The right rear quarter of a delivery robot's white body needs a cover that also holds half of a 3.8 kg advertising display, about 19 N; 1,000 are needed a year. Measured from the floor at the robot's middle (x right as seen from the front, y back, mm), it runs from 222 high to a top cap at 805, and meets its left neighbour at x = 0 and the front cover at y = 0, which has a rebate 1.6 wide inside its edge, and four fingers that reach 6 behind this cover, at 420, 500, 600 and 690 high. The body is 245 to each side at 310 high and 198 at 805, with a flat back at y = 204. M4 threads in the frame face back at (180, 166), 238 and 328 high, at (177, 125), 793 high, and at (20, 190), 238 high. Two cross rails that carry the display end at (168, 185), 430.5 and 630.5 high. The display's glass, 303 wide, lies flush with the back from 256.5 high up to the cap, and warm air from computers must leave low down.

This cover needs a curved outside and many fixing points inside, so I mould it in ABS, 3 mm thick, and paint it.

Screws sit in deep wells whose floors bear on the frame, which keeps the heads below the surface. Their holes allow for the moulding's spread: the lowest are 555 mm from the top one, over which ABS varies by about 0.2%, or 1.1 mm, and M4 screws in round 4.5 mm holes would allow only 0.5 mm. So the three lower holes are upright slots of 4.5 × 6.5 mm, which allow 1.5 mm; the top one is round and keeps the seam under the cap even. Two 8 mm bosses, tied to the wall by gussets, take the display's rails.

The window leaves 0.5 mm beside the glass and runs out at the top, where the cap's rim closes it. That makes the strip under the display a free arm, 34 mm high, and the screw at x = 20 holds its end.

Along the front seam a tongue 1.45 mm thick enters the neighbour's rebate with 0.15 mm of play, so this cover can't stand proud. The neighbour's four fingers, about 0.45 mm behind the wall, keep it from sinking in. Five ribs stiffen the flank beside that seam. They are 1.4 mm thick at the seam, but their draft thickens them to between 3.3 and 3.9 mm where they run out into the wall. That can leave sink marks on the flank, which must be filled before painting. Twelve slots of 4 × 18 mm let the warm air out.

The part in build123d (millimetres):

```python
"""Rear shell right."""

import math
from functools import cache
from build123d import *

WALL = 3  # all moulded covers
GAP = 0.3  # each cover stands back so far from a seam
DRAFT = math.tan(math.radians(1))
LEAN = math.tan(math.radians(1.5))  # the flanks lean in from the side seams
BODY = [
    (180, 0, 241, 245, 246, 2.7, 2.8, 0),
    (245, 0, 244, 247, 246, 2.7, 2.9, 0),
    (310, 0, 245, 247, 246, 2.7, 3, 0),
    (380, 0, 244, 244, 246, 2.67, 3.13, 2),
    (450, 0, 240, 238, 246, 2.64, 3.28, 5),
    (520, 0, 234, 229.5, 246, 2.6, 3.45, 6),
    (590, 0, 227, 219, 245, 2.57, 3.63, 7),
    (660, 0, 218.5, 208, 244, 2.54, 3.82, 8),
    (730, 0, 209, 196, 242, 2.52, 4, 9),
    (790, 0, 200, 185, 239, 2.5, 4.15, 10),
    (828, 1.5, 194, 178, 235, 2.5, 4.2, 11),
    (855, 3.5, 189, 174, 228, 2.55, 4.2, 15),
    (875, 5.5, 183, 169, 216, 2.65, 4.2, 26),
    (890, 6.8, 174, 162, 199, 2.8, 4.2, 42),
    (900, 7.5, 164, 154, 180, 3, 4.2, 58),
    (906.5, 7.9, 152, 145, 160, 3.15, 4.2, 72),
    (909, 8, 140, 136, 140, 3.3, 4.2, 84),
]
BACK_Y = 204  # the flat back that frames the rear display
SHELL_Z, CAP_Z = 222, 805  # lower edge of the white shells; seam of the top cap
LAP = 4
LAP_T = 1.45
RIB_T, RIB_DEPTH, FINGER = 1.4, 6, 6  # the front shell's ribs end in fingers behind the rear shell
REAR_RIBS = (380, 470, 560, 650, 730)
REAR_SCREWS = [(180, 238, 166), (180, 328, 166), (177, 793, 125)]
BEZEL_SCREW = (20, 238, 190)  # holds the free end of each rear shell's bezel, under the display
PILOT = 3.3
BOSS_D = 8
CLEAR = {3: 3.4, 4: 4.5, 5: 5.5, 6: 6.6, 8: 8.4, 10: 10.5}
SCREW_SLOT = 6.5  # height of the lower screws' slots, which allow for the moulding's spread
DISPLAY_ACTIVE = (299, 531)
DISPLAY_BODY = (316, 548, 16)
RAIL_X = 168
VESA = 200
DISPLAY_Z = CAP_Z - 0.5 - DISPLAY_BODY[1] / 2  # its glass reaches the cap, whose rim is its top bezel
RAIL_Z, RAIL_Y = (DISPLAY_Z - VESA / 2, DISPLAY_Z + VESA / 2), BACK_Y - WALL - DISPLAY_BODY[2]


def section(z, tilt, half, front, rear, n_front, n_rear, facing=0, inset=0.0):
    """One closed outline round the robot, drawn in by inset."""
    inward, down = inset * math.cos(math.radians(facing)), inset * math.sin(math.radians(facing))
    slope, edges = math.tan(math.radians(tilt)), []
    for depth, n in ((inward - front, n_front), (rear - inward, n_rear)):
        points = []
        for k in range(17):
            c, s = math.cos(k * math.pi / 16), abs(math.sin(k * math.pi / 16))
            r = (abs(c) ** n + s**n) ** (-1 / n)
            y = depth * r * s
            points.append((r * c * (half - inward - LEAN * abs(y)), y, z - down + slope * y))
        step = depth * math.pi / 16
        ways = [(-LEAN * abs(step), way * step, way * step * slope) for way in (1, -1)]
        edges.append(Edge.make_spline(points, ways, parameters=list(range(17)), scale=False))
    return Wire(edges)


@cache
def body_skin(inset=0.0):
    return Solid.make_loft([section(*row, inset=inset) for row in BODY])


def slab(x=(-400, 400), y=(-400, 400), z=(0, 1000)):
    return Solid.make_box(x[1] - x[0], y[1] - y[0], z[1] - z[0], Plane((x[0], y[0], z[0])))


def flank_of(skin, y, z):
    """The x of a skin's right flank at y, z."""
    return max(point.X for point, _ in skin.find_intersection_points(Axis((0, y, z), (1, 0, 0))))


def peg(end, way, d, length=90, taper=DRAFT):
    """A drafted round: d across at its end, and widening along way."""
    return Solid.make_cone(d / 2, d / 2 + taper * length, length, Plane(end, z_dir=way))


def bore(mouth, way, d, depth):
    """A cored hole, d across at half its depth."""
    return peg(Vector(mouth) + Vector(way) * depth, -Vector(way), d - depth * DRAFT / 2, depth + 0.5, DRAFT / 2)


def loop(points):
    return Wire([Edge.make_spline(points, periodic=True, parameters=list(range(len(points) + 1)))])


def funnel(rings, close=loop):
    """A solid with straight flanks through rings of points; the first and the last are plane."""
    return Solid.make_loft([close(ring) for ring in rings], ruled=True)


def rib(z, plan):
    """A level rib on the points of plan, drafted along y from the first."""
    return funnel([[(x, y, z + way * (RIB_T + abs(y - plan[0][1]) * DRAFT * 1.1) / 2) for x, y in plan] for way in (-1, 1)], Wire.make_polygon)


def facing_rear(x, y, z):
    return Plane((x, y, z), x_dir=(-1, 0, 0), z_dir=(0, 1, 0))


REAR = (0, 1, 0)


def lap(play, low, high):
    """The tongue along the right side seam, grown by play."""
    rings = []
    for k in range(13):
        z = low + (high - low) * k / 12
        inner = flank_of(body_skin(), 0, z) - WALL + 0.1
        root, tip = GAP + 1, GAP - LAP - 3 * play
        rings.append(Wire.make_polygon([(inner - 5 * play, root, z), (inner + LAP_T + play, root, z), (inner + LAP_T + play - 0.12, tip, z), (inner - 5 * play + 0.12, tip, z)]))
    return Solid.make_loft(rings)


def seam_rib(z, way):
    """A rib from the side seam into the front (way -1) or rear (way 1) shell; in front it starts as a finger."""
    x, back = flank_of(body_skin(), 0, z) - WALL, LAP + 1
    start = [(x - RIB_DEPTH, -way * FINGER), (x - 0.6, -way * FINGER), (x - 0.35, way * back), (x + 1, way * back - way * 0.1)] if way < 0 else [(x - RIB_DEPTH, 2), (x + 1, 2)]
    return rib(z, [*start, (x + 1, way * 130), (x - RIB_DEPTH - 130 * DRAFT, way * 130)]) & body_skin(WALL / 2)


def gusset(end, way):
    """It ties a boss to the wall beside it."""
    x, y, z = end
    return rib(z, [(x, y + way), (x + 50, y + way * 4), (x + 50, y + way * 50), (x, y + way * 50)])


def wells(ends, way, share, d=10.5, wall=2.5):
    """Screw wells whose floors bear at ends: their hollows (share 0) up to their outsides (share 1)."""
    return [peg(Vector(end) + Vector(way) * wall * (1 - share), way, d + 2 * wall * share) for end in ends]


def rear_form(share):
    return (body_skin(WALL * share) & slab(y=(-20, BACK_Y - WALL * share))).cut(*wells([(x, y, z) for x, z, y in (*REAR_SCREWS, BEZEL_SCREW)], REAR, share))


@cache
def make_rear_shell_right():
    rail_ends = [(RAIL_X, RAIL_Y, z) for z in RAIL_Z]
    with BuildPart() as shell:
        add(rear_form(0) & slab((GAP, 300), (GAP, 300), (SHELL_Z, CAP_Z - GAP)))
        add(rear_form(1).cut(*[peg(end, REAR, BOSS_D) for end in rail_ends]).cut(*[gusset(end, 1) for end in rail_ends]), mode=Mode.SUBTRACT)
        add([lap(0, SHELL_Z + 1, CAP_Z - 1.5), *(seam_rib(z, 1) for z in REAR_RIBS)])
        with BuildSketch(facing_rear(0, BACK_Y - 10, DISPLAY_Z - DISPLAY_BODY[1] / 2 - 0.5)):  # the window runs out at the top
            RectangleRounded(DISPLAY_ACTIVE[0] + 5, DISPLAY_BODY[1] + 20, 4, align=(Align.CENTER, Align.MIN))
        extrude(amount=20, mode=Mode.SUBTRACT)
        with BuildSketch(facing_rear(88, BACK_Y - 10, SHELL_Z + 17)):  # air outlets
            with GridLocations(9, 0, 12, 1):
                SlotOverall(18, 4, rotation=90)
        extrude(amount=20, mode=Mode.SUBTRACT)
        add([bore(end, REAR, PILOT, 16) for end in rail_ends], mode=Mode.SUBTRACT)
        add([Solid.make_cylinder(CLEAR[4] / 2, 5, facing_rear(x, y - 1, z)) for x, z, y in REAR_SCREWS[2:]], mode=Mode.SUBTRACT)  # the top screw sets the height
        for x, z, y in (*REAR_SCREWS[:2], BEZEL_SCREW):
            with BuildSketch(facing_rear(x, y - 1, z)):
                SlotOverall(SCREW_SLOT, CLEAR[4], rotation=90)
            extrude(amount=5, mode=Mode.SUBTRACT)
    return shell.part


result = make_rear_shell_right()
```
